A winch's drum shaft, ground to 59.9 mm, needs the same bearing bush in two places, so 600 are wanted a year.

In the end housing, 63.5 mm of a 72 mm bore is there for the bush. The shaft turns there at 14 rpm under up to 62 kN, for minutes at a time. A grease port opens 8 mm from the outer end of that length.

In the drum, the bush sits 50.8 mm deep in a 72 mm bore. The 12.7 mm left standing out centres a clutch body bored 72.4 mm. The drum turns on the shaft only when rope is pulled off by hand; under load the two are locked together, and the bush carries 86 kN at rest. Grease reaches it through the shaft. The bush must stay put in both bores without any other fastening.

Slow turning, high load and grease suit a plain bronze bush. I turn it from phosphor bronze, 63.5 mm long with a 6 mm wall.

The outside is 72.08 mm, a press fit of 0.08 mm in both bores. Pressing closes the bore, so it is turned to 60.08 mm and ends near 60, which leaves 0.1 mm on the shaft.

In the housing the pressure is 62,000/(60 × 63.5) = 16 MPa while turning. In the drum, counting only the supported length, it is 86,000/(60 × 50.8) = 28 MPa at rest.

One 4 mm hole, 8 mm from an end, meets the housing's grease port. In the drum the same hole falls in the part that stands out, where it does no harm. Chamfers of 0.8 mm on all edges lead the bush into its bore and the shaft into the bush.

CAD program (CadQuery, mm):

```python
"""Plain bushing."""

import cadquery as cq

PRESS = 0.08
EDGE = 0.8
SHAFT_D = 60
BUSH_D = 72
BUSH_L = 63.5
BUSH_BORE = SHAFT_D + PRESS  # it closes to the shaft's size when the bushing is pressed in
OILWAY_D = 4
OILWAY_AT = 8

bushing = (
    cq.Workplane("XY")
    .circle((BUSH_D + PRESS) / 2)
    .circle(BUSH_BORE / 2)
    .extrude(BUSH_L)
    .faces("<Z or >Z")
    .edges()
    .chamfer(EDGE)
)

# the oilway goes through the wall on the +x side only
oilway = cq.Workplane("YZ", origin=(0, 0, OILWAY_AT)).circle(OILWAY_D / 2).extrude(BUSH_D)

result = bushing.cut(oilway)
```
